When this power switch opens, its main contacts part first, and the arc is drawn on a separate pair. We need the fixed half of that pair: twelve per cabinet, 1,800 a year, replaceable from the front with one screw.

It sits on a copper block. Heights are from the main tips' centre, widths from its own middle, in mm.

- Fixing: an M6 thread in the block, 22 down. The block ends 18 up; above it the arc must run on upward into a chute.
- Moving tip: 10 wide, facing it from 12 down to 46 up. It presses 3 up, with 167 N, on a plane 6 ahead of the block.
- Neighbours: a bolt recess leaves 11.5 to one side at the lower end.
- With the switch open, 26 of air remains ahead of the contact plane, and 25.4 is required.

It must last 1,000 transfers, and closing onto a short circuit.

Arc wear decides the material. Tungsten-copper erodes slowly and still conducts, but it is costly to machine, so the strip is pressed from powder and sintered to shape. At 1,800 a year that repays a simple die.

It is 6 mm thick, to bring its face to the contact plane. There is only 0.6 mm of air to spare in front, so nothing may stand proud of it. The M6 screw is therefore countersunk. Its head ends 3 mm below the moving tip, which never rides over it.

The 22 mm width fits beside the bolt recess with 0.5 mm to spare and leaves 6 mm either side of the moving tip. The length is 80 mm, from 32 down to 48 up. The contact point is backed by the block, while the top 30 mm stands free as a runner that leads the arc into the chute, 2 mm past the moving tip. The corners are rounded to 3 mm.

The part in CadQuery (millimetres):

```python
"""Arcing strip."""

import cadquery as cq

STRIP_T = 6
STRIP_SCREW_Z = -22

bottom, top = STRIP_SCREW_Z - 10, 48
screw = 6

result = (
    cq.Workplane("XZ")
    .pushPoints([(0, (bottom + top) / 2)])
    .rect(22, top - bottom)
    .extrude(-STRIP_T)
    .edges("|Y")
    .fillet(3)
    # Seat for an ISO 10642 head, 2.24 d across
    .pushPoints([(0, STRIP_SCREW_Z)])
    .cskHole(6.6, 2.24 * screw, 90)
)
```
